Three of the servo motors in our robot arm need a mount that lets a fitter set the belt's tension, so we need 1,500 a year of one common piece.

The motor has a 40 mm square face, a Ø30 pilot that stands 2.5 mm proud, and two M4 threads opposite each other on Ø46, at 45° to the square. In the arm, two M4 threads 52 mm apart lie on a line through the motor's axis. The belt pulls square to that line, with up to 126 N from the drive torque. The motor must move 2 mm either way along the belt. Washers are 9 mm across. Rooms are dry.

Everything lies in one plane, so a flat laser-cut plate does the job. It is 3 mm DC01, zinc-plated against rust. At 3 mm the motor's 2.5 mm pilot stays below the far face.

The centre hole is 30.3 mm and locates the motor; two 4.5 mm holes take its screws. The two slots are 52 mm apart and 4.5 mm wide, and let an M4 screw move 2 mm either way. At that spacing the 9 mm washers stay 1.5 mm clear of the motor's square face.

The plate is 41 mm along the belt, just over the motor's width, and 63 mm across, which leaves 3.25 mm of metal outside each slot. Both slots run the same way, so the motor slides along the belt and is then clamped.

CAD program (build123d, mm):

```python
"""Large motor plate."""

import math
from typing import NamedTuple
from build123d import *

CLEAR = {2: 2.4, 2.5: 2.9, 3: 3.4, 4: 4.5, 5: 5.5, 8: 9}


class Motor(NamedTuple):
    """AC servo motor with brake and encoder, with its slotted plate and pulley; z = 0 is its face."""
    name: str
    plate: str
    pulley: str
    plug: str  # for phases, earth and brake
    watts: int
    torque: float  # N m without end, and what the brake holds; three times this at peak
    amps: float
    side: float
    cap: float  # across the encoder
    stator: float
    brake: float
    encoder: float
    pilot: float
    pcd: float
    screw: float
    shaft: float
    shaft_l: float
    plate_l: float
    plate_t: float
    slot_y: float
    teeth: int
    hub: float
    rim: float
    set_screw: float


BIG = Motor("Large", "Large", "Large", "Mini-Fit 2x3", 100, 0.32, 1.1, 40, 40, 56, 29, 20, 30, 46, 4, 8, 25, 41, 3, 26, 24, 16, 26, 4)
MID = Motor("Roll", "Roll", "Roll", "Micro-Fit 2x3", 60, 0.19, 0.7, 35, 25, 46, 22, 18, 25, 39, 3, 6, 22, 36, 2, 22.5, 20, 14, 23, 3)
EAR_W = 13
CENTRE = [(0, 0)]


def polar(r, angle):
    return r * math.cos(math.radians(angle)), r * math.sin(math.radians(angle))


def bolt_circle(pcd, count, start=0):
    return [polar(pcd / 2, start + 360 * k / count) for k in range(count)]


def outline(corners):
    """A face through the corners (x, y) or (x, y, radius)."""
    points, stops = [Vector(c[0], c[1]) for c in corners], []
    for k, corner in enumerate(corners):
        p, r = points[k], corner[2] if len(corner) > 2 else 0
        a, b = (points[k - 1] - p).normalized(), (points[(k + 1) % len(points)] - p).normalized()
        half = math.acos(max(-1, a.dot(b))) / 2
        stops.append((p + a * (r / math.tan(half)), p + (a + b).normalized() * (r / math.sin(half) - r), p + b * (r / math.tan(half))) if r else (p,))
    edges = []
    for stop, following in zip(stops, stops[1:] + stops[:1]):
        if len(stop) == 3:
            edges.append(Edge.make_three_point_arc(*stop))
        if (stop[-1] - following[0]).length > 1e-6:
            edges.append(Edge.make_line(stop[-1], following[0]))
    face = Face(Wire(edges))
    return face if face.normal_at().Z > 0 else outline(corners[::-1])


def oblong(x0, x1, y0, y1, r=0):
    return outline([(x0, y0, r), (x1, y0, r), (x1, y1, r), (x0, y1, r)])


def symmetric(half):
    """A face from the corners (x, y, radius) of its right half."""
    return outline(half + [(-x, y, r) for x, y, r in half[::-1]])


def slots(motor):
    return [(0, -motor.slot_y), (0, motor.slot_y)]


def sheet(face, thickness, holes=(), windows=()):
    """A flat piece with round holes (diameter, places) and other openings."""
    with BuildPart() as plate:
        with BuildSketch():
            add(face)
            for d, places in holes:
                with Locations(*[p[:2] for p in places]):
                    Circle(d / 2, mode=Mode.SUBTRACT)
            for window in windows:
                add(window, mode=Mode.SUBTRACT)
        extrude(amount=thickness)
    return plate.part


def motor_screws(motor):
    return bolt_circle(motor.pcd, 2, 45)


motor = BIG

h, w, r = motor.plate_l / 2, motor.slot_y + 5.5, CLEAR[4] / 2
ear = [(h, h, 3), (EAR_W / 2, h, 1.5), (EAR_W / 2, w - 0.5, 4)]
face = symmetric([(x, -y, c) for x, y, c in ear[::-1]] + ear) if motor is MID else oblong(-h, h, -w, w, 0.45 * motor.side)

result = sheet(face, motor.plate_t, [(motor.pilot + 0.3, CENTRE), (CLEAR[motor.screw], motor_screws(motor))], [oblong(-2 - r, 2 + r, v - r, v + r, r) for _, v in slots(motor)])
```
